A crossed roller bearing carries a robot's forearm. Its outer ring is split, and this part must press it shut and close the joint. Datum: the outer ring's front face; forward is plus.

- Outer ring: Ø102 to Ø120, in a collar of Ø120 bore and Ø154 outside, which ends at +8. The inner ring turns, and reaches Ø96.
- Eight M5 threads behind the collar, on Ø130, from 0°.
- A 90 × 110 × 8 lip seal, on a turning Ø90 hub.
- The hub's flange, Ø144, begins at +20. Eight 9 mm holes in it, in line with the threads at the joint's zero, let the screws and their key through.
- A 4 mm grease passage opens through the collar's bore at 67.5°, its middle 1 mm ahead of the datum; grease must get from there to the seal's room, but not out past the collar.
- A 5 mm blade sets the joint's zero at 11.25°, from outside.

The joint sees up to 1,020 N m of tilting moment. The ring's width may vary by 0.1 mm. 400 a year.

Only the ring may take the clamping force. A nose, Ø120 outside and Ø105 inside, reaches down to it, and the flange stands 0.5 mm clear of the collar, more than the ring's width can vary. The tilting moment tries to lift one edge of the ring with up to 4 × 1,020 / 0.1125 = 36 kN. Eight M5 screws at 6 N m give 48 kN.

Those screws stand outside the nose and try to dish the flange, so it is C45 steel, three times as stiff as aluminium. It is 8.5 mm thick, ends at +17, and has counterbores 5 mm deep for the heads.

The lip seal sits in a Ø110 seat in front. An O-ring groove round the nose keeps grease from the collar's joint. A slot 5 wide and 2.5 deep across the nose's end, at 67.5°, lets grease through to the seal. A 5 mm notch in the rim takes the zero blade. The part is turned, then milled and drilled.

CAD program (CadQuery, mm):

```python
"""Roll cap. Its origin lies on the axis, in the flange's inner face, 8.5 mm ahead of the outer ring's front face; z points forward."""

import cadquery as cq

LEAD = 0.5  # lead-in chamfer of seats and spigots
FIT = 0.04  # clearance of a spigot in a turned or gauged seat, taken off the shaft
CLEAR = {3: 3.4, 4: 4.5, 5: 5.5, 6: 6.6, 8: 9, 10: 11}
GROOVE_DEEP = 1.5
GROOVE_WIDE = 2.7
NOTCH_W = 5
COLLAR_SCREWS = (130, 8, 5)
COLLAR_D = 154
COLLAR_END = 197
ROLL_BEARING, ROLL_BEARING_X, ROLLER_CIRCLE, ROLLER = (80, 120, 16), 164, 99, 6
ROLL_SEAL = (90, 110, 8)
ROLL_CAP_X, ROLL_CAP_RING = 188.5, -5  # the flange's inner face, and the groove of the nose's O-ring
J4_PORTS = {"middle": (-67.5, 163, -2), "front": (67.5, 179, 2)}  # angle between the screws, x, and the place of its passage beside it
CAP_SLOT = (5, 2.5)
J4_NOTCH_ANGLE = 11.25

ROLL_CAP_L = COLLAR_END - ROLL_CAP_X
ROLL_CAP_NOSE = ROLL_BEARING_X + ROLL_BEARING[2] - ROLL_CAP_X
NOSE_R = (ROLL_BEARING[1] - FIT) / 2
BORE_R = (ROLLER_CIRCLE + ROLLER) / 2
SEAL_R = ROLL_SEAL[1] / 2
SEAL_Z = ROLL_CAP_L - ROLL_SEAL[2]


def notch(z, angle, root, depth, width=NOTCH_W):
    """A slot that runs outward from its root; a positive depth goes up from z."""
    length = 4 * NOTCH_W
    return (
        cq.Workplane("XY", origin=(0, 0, z))
        .transformed(rotate=(0, 0, angle))
        .center(root + length / 2, 0)
        .slot2D(length, width)
        .extrude(depth)
    )


cap = (
    cq.Workplane("XZ")
    .polyline([
        (NOSE_R, ROLL_CAP_NOSE),
        (NOSE_R, 0),
        (COLLAR_D / 2, 0),
        (COLLAR_D / 2, ROLL_CAP_L),
        (SEAL_R, ROLL_CAP_L),
        (SEAL_R, SEAL_Z),
        (BORE_R, SEAL_Z),
        (BORE_R, ROLL_CAP_NOSE),
    ])
    .close()
    .revolve(360, (0, 0, 0), (0, 1, 0))
)

# outside corners, broken
cap = (
    cap.edges("%CIRCLE")
    .filter(lambda e: abs(e.Center().z) > 1 or e.radius() < BORE_R + 1 or e.radius() > COLLAR_D / 2 - 1)
    .chamfer(LEAD)
)

# groove of the nose's O-ring
cap = cap.cut(
    cq.Workplane("XY", origin=(0, 0, ROLL_CAP_RING))
    .circle((ROLL_BEARING[1] + 1) / 2)
    .circle(ROLL_BEARING[1] / 2 - GROOVE_DEEP)
    .extrude(GROOVE_WIDE)
)

# zero notch in the rim, and slot across the nose
cap = cap.cut(notch(ROLL_CAP_L, J4_NOTCH_ANGLE, COLLAR_D / 2 - 4, -5))
cap = cap.cut(notch(ROLL_CAP_NOSE, J4_PORTS["front"][0], ROLLER_CIRCLE / 2 - 1, CAP_SLOT[1], CAP_SLOT[0]))

# collar screws
cap = (
    cap.faces(">Z")
    .workplane(origin=(0, 0, 0))
    .polarArray(COLLAR_SCREWS[0] / 2, 0, 360, COLLAR_SCREWS[1])
    .cboreHole(CLEAR[COLLAR_SCREWS[2]], 9.5, 5)
)

result = cap
```
